The lower front of a public coffee kiosk needs a cover that wraps both front corners. People will kick it and cleaners will wipe it daily, and no fastener may show from outside.

- Datum: x from the kiosk's middle, z from the cover's lower edge; it ends at z 900.
- It lies against a deck flange and a lower ledge, both 498.5 in front of the kiosk's middle. The deck's corners have a radius of 88.5.
- Side panels begin 404.5 in front of the middle, on both sides.
- Clearance holes of 7 mm: in the ledge at z 10, x 0 and ±220; in the deck flange at z 832, x 0 and ±360.
- A console's brackets fasten at x 82 and 338, z 725 and 815. Its cable passes at x 338, z 655.
- Earth connection inside at x 380, z 560.
- A steel channel, 790 long, 40 high and 25 deep, is bonded behind the flat front against kicks, with its middle at x 0, z 440.
- 120 a year.

Kicks and a wrapped corner call for one piece of steel: 1.5 mm DC01, laser cut, rolled at both corners and powder coated. The inner radius is 88.5 mm, so the skin lies on the deck's rounded corners. The sides run back 95 mm and end 0.5 mm short of the side panels. Between the corners and the two rows of studs the front is flat over 820 x 822 mm, too much for 1.5 mm sheet to take kicks alone, so it needs the channel bonded behind it.

To keep the outside clean there are no screw holes. The 5 mm holes take self-clinching studs that finish flush and disappear under the paint. Six of them pass through the 7 mm holes of ledge and deck, which leaves 1 mm of play all round for lining up the seams. Four more point outward for the console's brackets, and one inside takes the earth wire. All eleven threads are masked before coating, so that their nuts run on, and so is a ring round the earth stud, 15 mm across, so that the wire's lug lies on bare steel.

The only open hole is 16 mm, for the console's cable and its grommet, and the console hides it. At 120 a year a pressed panel wouldn't repay its tool.

The model, in FreeCAD:

```python
"""Front skin. Here z counts from the floor, so every height is 80 more than from the skin's lower edge; the front faces -y."""

import math
import FreeCAD as App
import Part
from FreeCAD import Vector

WIDTH = 1000  # the depth is the same
CORNER_R = 90
SKIN_LOW = 80
SKIN_TOP = 980
SHEET, PLATE = 1.5, 6
HALF = WIDTH / 2
TANGENT = HALF - CORNER_R  # where the round corners begin
SEAM = TANGENT - 5  # where the skin's sides end
LEAD_HOLE = 16
LOW_STUD_Z, LOW_STUDS = 90, (-220, 0, 220)
HIGH_STUD_Z, HIGH_STUDS = 912, (-360, 0, 360)
FRONT_EARTH = (380, 640)
HATCH_X = 210  # middle of console and hatch
CLEAT_Z = 850
CLEAT_STUDS = [(128, s * 45) for s in (-1, 1)]
CONSOLE_CABLE = (HATCH_X + 128, 735)
SIDES = (-1, 1)


def outline(r):
    """Edges of one face of the sheet, from seam to seam, with corners of radius r."""
    flat = TANGENT + r
    mid = TANGENT + r * math.sqrt(0.5)
    points = [
        Vector(x, y, SKIN_LOW)
        for x, y in [(-flat, -SEAM), (-flat, -TANGENT), (-TANGENT, -flat), (TANGENT, -flat), (flat, -TANGENT), (flat, -SEAM)]
    ]
    return [
        Part.LineSegment(points[0], points[1]).toShape(),
        Part.Arc(points[1], Vector(-mid, -mid, SKIN_LOW), points[2]).toShape(),
        Part.LineSegment(points[2], points[3]).toShape(),
        Part.Arc(points[3], Vector(mid, -mid, SKIN_LOW), points[4]).toShape(),
        Part.LineSegment(points[4], points[5]).toShape(),
    ]


def pierce(shape, d, points, reach=2 * PLATE):
    """Cuts round holes at points (x, z) through whatever lies within reach of the front."""
    return shape.cut([Part.makeCylinder(d / 2, 2 * reach, Vector(x, -HALF - reach, z), Vector(0, 1, 0)) for x, z in points])


ROLL_R = CORNER_R - SHEET
CONSOLE_STUDS = [(HATCH_X + s * x, CLEAT_Z + z) for s in SIDES for x, z in CLEAT_STUDS]
SKIN_STUDS = [(x, LOW_STUD_Z) for x in LOW_STUDS] + [(x, HIGH_STUD_Z) for x in HIGH_STUDS]  # flush, under the paint


def make_front_skin():
    outer, inner = outline(CORNER_R), outline(ROLL_R)
    left, right = [
        Part.LineSegment(Vector(s * HALF, -SEAM, SKIN_LOW), Vector(s * (HALF - SHEET), -SEAM, SKIN_LOW)).toShape()
        for s in SIDES
    ]
    section = Part.Face(Part.Wire(outer + [right] + inner[::-1] + [left]))
    skin = section.extrude(Vector(0, 0, SKIN_TOP - SKIN_LOW))
    skin = pierce(skin, LEAD_HOLE, [CONSOLE_CABLE])
    skin = pierce(skin, 5, SKIN_STUDS + CONSOLE_STUDS + [FRONT_EARTH])
    return skin


result = make_front_skin()
Part.show(result)
```
